In a robot vacuum the frame of the brush roller floats on two trunnions. This part holds one of them down on the chassis and lets it turn.
- Datum: the top of the chassis plate, under the trunnion's axis. The plate is 2 mm thick and may be drilled.
- The trunnion is 5.8 mm across, with its axis 3 mm above the plate. Its free length is 8.5 mm, beside the frame's arm.
- It turns 5.5 degrees one way and 3 the other, all the time, in dust and without oil.
- The roller can pull with 11 N when it jams on a carpet; two of these parts share that.
- It goes on from above, after the frame is in place, and mustn't twist when it is fixed.
- 60,000 a year.

A trunnion that is already in place can only be caught from above, so the cap is a saddle. Its slot is 6 mm wide and ends in a half-round, which leaves 0.1 mm of play all round. The chassis plate closes it from below and acts as the other half of the bearing.

The motion is small, dry and constant, which suits acetal. Six millimetres of width at the foot leaves room beside the frame's arm. There are about 3 mm of material on either side of the slot and 2 mm over it, ample for 5.5 N.

One screw would let the cap turn. I put a boss for a 2.9 mm tapping screw on one side, driven from under the chassis, and a 2.2 mm peg on the other that drops into a hole in the plate. The flanks lean by 4 degrees, because the two mould halves shut on each other there.

CAD program (FreeCAD, mm):

```python
"""Pivot cap. It straddles a trunnion of the roller frame; a peg in the chassis keeps it from turning.
z = 0 is the ground under the robot; the brief's datum, the top of the chassis plate under the trunnion's axis, is at (0, 0, 18)."""

import math
import FreeCAD as App
import Part
from FreeCAD import Vector

WALL = 2
DRAFT = 0.6  # degrees
SHUT_OFF = 4  # degrees; an edge along which the halves of a mould shut on each other
PILOT = 2.3
BOSS = 6
BELLY, FLOOR = 16, 18  # the chassis plate
FRAME_PIVOT = (-40, 21)


def lean(height, angle=DRAFT):
    return height * math.tan(math.radians(angle))


def outline(*points):
    """A flat face with the given corners."""
    corners = [Vector(*p) for p in points]
    return Part.Face(Part.makePolygon(corners + corners[:1]))


def post(at, d, z0, z1, angle=DRAFT):
    return Part.makeCone(d / 2, d / 2 - lean(z1 - z0, angle), z1 - z0, Vector(*at, z0))


def rod(at, d, z0, z1):
    return Part.makeCylinder(d / 2, z1 - z0, Vector(*at, z0))


def pilot(at, z0, z1, d=PILOT):
    """A screw's pilot hole from z0 up to z1, with its lead-in."""
    way, taper = 0.4, lean(z1 - z0) / 2
    lead_in = Part.makeCone(d / 2 + 0.4, d / 2 + taper, way, Vector(*at, z0))
    hole = Part.makeCone(d / 2 + taper, d / 2 - taper, z1 - z0 - way, Vector(*at, z0 + way))
    return lead_in.fuse(hole)


PIVOT_CAP_SCREW = 7.5
FRAME_SPLIT = FRAME_PIVOT[1]

r = FRAME_SPLIT - FLOOR
top = FRAME_SPLIT + r + WALL

# The cap's side view, with its upper corner rounded
body = outline((-4, -6, FLOOR), (-4, 6.5, FLOOR), (-4, 6.4, top), (-4, -5.9, top)).extrude(Vector(8, 0, 0))
corner = [e for e in body.Edges if e.CenterOfMass.distanceToPoint(Vector(0, 6.4, top)) < 0.01]
body = body.makeFillet(2, corner)

# The flanks lean inwards
x = 3 - lean(30 - FLOOR, SHUT_OFF)
flanks = outline((-3, -10, FLOOR), (3, -10, FLOOR), (x, -10, 30), (-x, -10, 30)).extrude(Vector(0, 20, 0))
body = body.common(flanks)

boss = post((0, -PIVOT_CAP_SCREW), BOSS + 0.6, FLOOR, FLOOR + 10)
peg = rod((0, 4.8), 2.2, BELLY, FLOOR)
cap = body.multiFuse([boss, peg]).removeSplitter()

# The trunnion's seat, open at the bottom
arch = Part.Arc(Vector(-5, -r, FRAME_SPLIT), Vector(-5, 0, FRAME_SPLIT + r), Vector(-5, r, FRAME_SPLIT)).toShape()
sides = Part.makePolygon([
    Vector(-5, r, FRAME_SPLIT),
    Vector(-5, r, FLOOR),
    Vector(-5, -r, FLOOR),
    Vector(-5, -r, FRAME_SPLIT),
])
seat = Part.Face(Part.Wire([arch] + sides.Edges)).extrude(Vector(10, 0, 0))

cap = cap.cut(seat).cut(pilot((0, -PIVOT_CAP_SCREW), FLOOR, FLOOR + 10))

result = cap.removeSplitter()
Part.show(result)
```
